In a robot's counterbalance, oil under gas pressure pulls a piston rod into its cylinder. This is the piston; one per robot, 400 a year.

- Cylinder bore Ø70, stroke 273 mm.
- The rod ends in a shoulder and an M24 × 2 stub 32 mm long. It is tightened with 400 N m.
- Oil on the rod side, up to 250 bar. The rod is Ø50. The far side is open to air through a filter, and no oil may reach it.
- Seal: ISO 7425-1, 70 × 59 × 4.2 mm. Guide strips: 9.7 × 1.5 mm.
- With the rod fully in, 62 mm is free between its shoulder and the cylinder's cap.

The oil pulls with 25 N/mm² × 1,885 mm² = 47 kN. Ductile iron carries that easily, and the piston is turned in one clamping with its grooves, so they run true to the thread.

The body is 44 mm long and Ø69.5. That leaves 0.25 mm all round, so only the guide strips and the seal touch the bore. One strip sits near each end, 26 mm apart, with the seal's groove midway between them.

The thread is blind. A through thread would give oil a way past the seal to the open side. The hole ends 41 mm deep, with 15 mm of iron behind it.

To take the 400 N m, a Ø60 hub 12 mm long has two spanner flats, 50 mm across. With it the piston is 56 mm long and stops 6 mm short of the cap. Both edges of the body are chamfered 1 mm.

The part in OpenSCAD (millimetres):

```openscad
// Piston. Its thread is blind, so that no way leads through it from the oil to the breather.

$fn = 180;
eps = 0.01;

LEAD_IN = 1;
BORE = 70;
PISTON_L = 44;
PISTON_HUB = [60, 12, 50];  // diameter, length, across flats
ROD_THREADS = [32, 28];
GUIDE_T = 1.5;
GUIDE_GROOVE = 9.9;
GUIDE_GAP = 0.25;

// A blind tapped hole, down from z = 0.
module tapped(size, thread, pitch) {
    translate([0, 0, -thread])
        cylinder(d = size, h = thread + eps);
    depth = thread + 3 * pitch;
    translate([0, 0, -depth])
        cylinder(d = size - pitch, h = depth);
}

module ring(bore, d, z0, z1) {
    translate([0, 0, z0])
        difference() {
            cylinder(d = d, h = z1 - z0);
            translate([0, 0, -eps])
                cylinder(d = bore, h = z1 - z0 + 2 * eps);
        }
}

GROOVE_W = 4.15;
SLIDING_DEPTH = 5.5;  // ISO 7425 grooves of the piston seal and the rod seal

module groove(r, z, depth = SLIDING_DEPTH, width = GROOVE_W) {
    ring(2 * (r - depth), 2 * r + 1, z - width / 2, z + width / 2);
}

PISTON_GUIDE_Z = [-9, 9 - PISTON_L];
PISTON_END = -PISTON_L - PISTON_HUB[1];

r = BORE / 2 - GUIDE_GAP;

module body() {
    rotate_extrude()
        polygon([
            [0, 0],
            [r - LEAD_IN, 0],
            [r, -LEAD_IN],
            [r, LEAD_IN - PISTON_L],
            [r - LEAD_IN, -PISTON_L],
            [0, -PISTON_L]
        ]);
}

// The hub with its spanner flats; it reaches into the body.
module hub() {
    h = PISTON_HUB[1] + 1;
    translate([0, 0, PISTON_END])
        intersection() {
            cylinder(d = PISTON_HUB[0], h = h);
            translate([-BORE / 2, -PISTON_HUB[2] / 2, -eps])
                cube([BORE, PISTON_HUB[2], h + 2 * eps]);
        }
}

difference() {
    union() {
        body();
        hub();
    }
    groove(BORE / 2, -PISTON_L / 2);
    for (z = PISTON_GUIDE_Z)
        groove(BORE / 2, z, GUIDE_T, GUIDE_GROOVE);
    tapped(24, ROD_THREADS[0] + 3, pitch = 2);
}
```
